- Datum: the brush's upright axis, on the underside of the gear case; z up.
- Function: last gear of a robot vacuum cleaner's side-brush drive, which also carries the brush.
- Driving pinion: acetal, 12 teeth, module 0.5, 20°, shift +0.3, 13.5 mm from the axis, z 2.1 to 6.4. The ratio is 3.5.
- Case: inner floor at z 1.8; an acetal sleeve below it, down to z −7.3, tapers from 7.2 to 7.0 mm.
- Above: a loose gear starts at z 6.1. It turns on a fixed 2 mm pin on the same axis, whose end stands at z −4.
- Brush hub: a hexagon socket of 5.24 mm whose floor lies at z −13.2. A 2.2 mm screw from below, 6.5 mm long, passes its 1.4 mm floor. The owner changes the brush.
- Torque 0.035 N·m, 0.15 N·m in a jam; 160 rpm; dust and hair.
- Yearly need: 200,000.

Gear and shaft in one moulding save a joint that would have to carry the full brush torque. I choose nylon, which runs well in the acetal sleeve and against the acetal pinion.

The ratio gives 42 teeth, and I make them 3.5 mm wide. In a jam they carry 150 / 10.5 = 14 N. Below the wheel the journal tapers from 7 to 6.8 mm, with the sleeve, so the play stays even. A small hub on top ends 0.2 mm below the loose gear and keeps it off the teeth.

A bore of 2.15 mm from above takes the end of the fixed pin, so the spindle is guided at both ends. From below, a screw hole 7.6 mm deep holds the brush. The two holes stop 1.3 mm apart.

The lower end is a hexagon of 5 mm across flats and 5.6 mm long. It is the thinnest section in torsion: 150 / 23.5 gives about 6 MPa in a jam, which nylon carries easily.

The part in CadQuery (millimetres):

```python
"""Side spindle. The last wheel with its spindle; it turns on the end of the first stage's pin."""

import math
import cadquery as cq

LEAST_DRAFT = 0.6
SMALL_PILOT = 1.75
FINE_MODULE = 0.5
SHIFT = 0.3
BACKLASH = 0.12
PINION_T = 12
WHEEL_T = 42
PIN_D = 2
HEX = 5
SIDE_CASE_Z = 23.6
SIDE_GEAR_Z = (2.1, 6.1)
SIDE_HUB_Z = 7


def tan(degrees):
    return math.tan(math.radians(degrees))


def polar(r, degrees):
    return r * math.cos(math.radians(degrees)), r * math.sin(math.radians(degrees))


def turned(points):
    """A revolve about z of (radius, z) corners."""
    return cq.Workplane("XZ").polyline(points).close().revolve(360, (0, 0, 0), (0, 1, 0))


def post(d, z0, z1, draft):
    """A round boss or core, d across at z0."""
    return turned([(0, z0), (d / 2, z0), (d / 2 - abs(z1 - z0) * tan(draft), z1), (0, z1)])


def seat(d, mouth, floor, lead=0.3, draft=0):
    """A bore with a lead-in at its mouth."""
    way = math.copysign(1, floor - mouth)
    return turned([(0, mouth), (d / 2 + lead, mouth), (d / 2, mouth + way * lead), (d / 2 - abs(floor - mouth) * tan(draft), floor), (0, floor)])


def pilot(d, mouth, floor):
    """The hole in which a screw forms its thread."""
    return seat(d, mouth, floor, draft=LEAST_DRAFT)


def spur(module, teeth, z0, z1):
    """Involute teeth of 20 degrees. A pinion has a tooth on x, a wheel a gap, so that trains in a row mesh as they stand."""
    shift, pitch, pressure = SHIFT if teeth == PINION_T else -SHIFT, module * teeth / 2, math.radians(20)
    base, tip, root = pitch * math.cos(pressure), pitch + module * (1 + shift), pitch - module * (1.25 - shift)
    involute = lambda a: math.tan(a) - a
    half = lambda r: math.degrees((module * (math.pi / 2 + 2 * shift * math.tan(pressure)) - BACKLASH / 2) / (2 * pitch) + involute(pressure) - involute(math.acos(min(base / r, 1))))
    start = max(root, base)
    flank = [(root, half(start)), ((start + tip) / 2, half((start + tip) / 2)), (tip, half(tip))]
    outline, step = cq.Workplane("XY", origin=(0, 0, z0)), 360 / teeth
    for k in range(teeth):
        at = step * (k if teeth == PINION_T else k + 0.5)
        up, down = [polar(r, at - a) for r, a in flank], [polar(r, at + a) for r, a in reversed(flank)]
        outline = outline.lineTo(*up[0]) if k else outline.moveTo(*up[0])
        outline = outline.threePointArc(up[1], up[2]).lineTo(*down[0]).threePointArc(down[1], down[2])
    return outline.close().extrude(z1 - z0)


SPINDLE_D, SPINDLE_END, SLEEVE_DOWN = 7, SIDE_HUB_Z + 3.4 - SIDE_CASE_Z, 7.3

z = SIDE_GEAR_Z[0]
hub = cq.Workplane("XY", origin=(0, 0, z)).circle(5 / 2).extrude(SIDE_GEAR_Z[1] - 0.2 - z)
hexagon = cq.Workplane("XY", origin=(0, 0, SPINDLE_END)).polygon(6, 2 * HEX / math.sqrt(3)).extrude(-SLEEVE_DOWN - 0.3 - SPINDLE_END)

spindle = (
    spur(FINE_MODULE, WHEEL_T, z, z + 3.5)
    .union(hub)
    .union(post(SPINDLE_D, z, -SLEEVE_DOWN - 0.3, LEAST_DRAFT))
    .union(hexagon)
    .cut(seat(PIN_D + 0.15, SIDE_GEAR_Z[1] - 0.2, -4.3, 0.2))
    .cut(pilot(SMALL_PILOT, SPINDLE_END, SPINDLE_END + 7.6))
)

result = spindle
```
